Inside a top-loaded steam chamber, a loose floor keeps the load above the drain.

- Chamber bore: 400 mm.
- It rests on a ring of 6 mm round wire fixed to the wall. The ring's inside diameter is 388 mm.
- A wire basket stands on it, on two 5 mm hoops of 45 and 150 mm radius about the axis. Basket and load together weigh up to 200 N.
- Steam and air leave through the drain underneath, so flow must pass freely over the whole area.
- The user lifts it out from above without tools, for cleaning.
- Steam at 135 °C, spilt media and salt, 70% ethanol.

Flow wants holes and the basket wants metal, so the hole pattern does most of the design. There are 60 holes of 22 mm on four circles, 42 mm apart in radius, with 6, 12, 18 and 24 holes. This leaves at least about 20 mm of metal between any two.

The basket's larger hoop, at 150 mm radius, lands on the solid band between the third and fourth circles. A 22 mm hole also takes a finger, which is how the plate is lifted out.

The plate is 2 mm 316L. If the smaller hoop took all 200 N, a solid plate would see 1.5 × 200 × 2.25 / (4π) = 54 MPa, 2.25 being the factor for that hoop's radius. The holes roughly double it, which 316L still carries.

At 397 mm across, it has 1.5 mm of play all round, so it drops in easily and cannot slip through the wire ring. It is cut flat by laser and needs no bending.

CAD program (CadQuery, mm):

```python
"""Floor plate."""

from math import cos, radians, sin
import cadquery as cq

BORE_R = 200
GRID_T = 2


def circle_of(d, count, start=0):
    return [(d / 2 * cos(radians(start + 360 * k / count)), d / 2 * sin(radians(start + 360 * k / count))) for k in range(count)]


result = (
    cq.Workplane("XY")
    .circle(BORE_R - 1.5)
    .extrude(GRID_T)
    .faces(">Z")
    .workplane(origin=(0, 0, GRID_T))
    .pushPoints([at for k in range(1, 5) for at in circle_of(84 * k, 6 * k)])
    .hole(22)
)
```
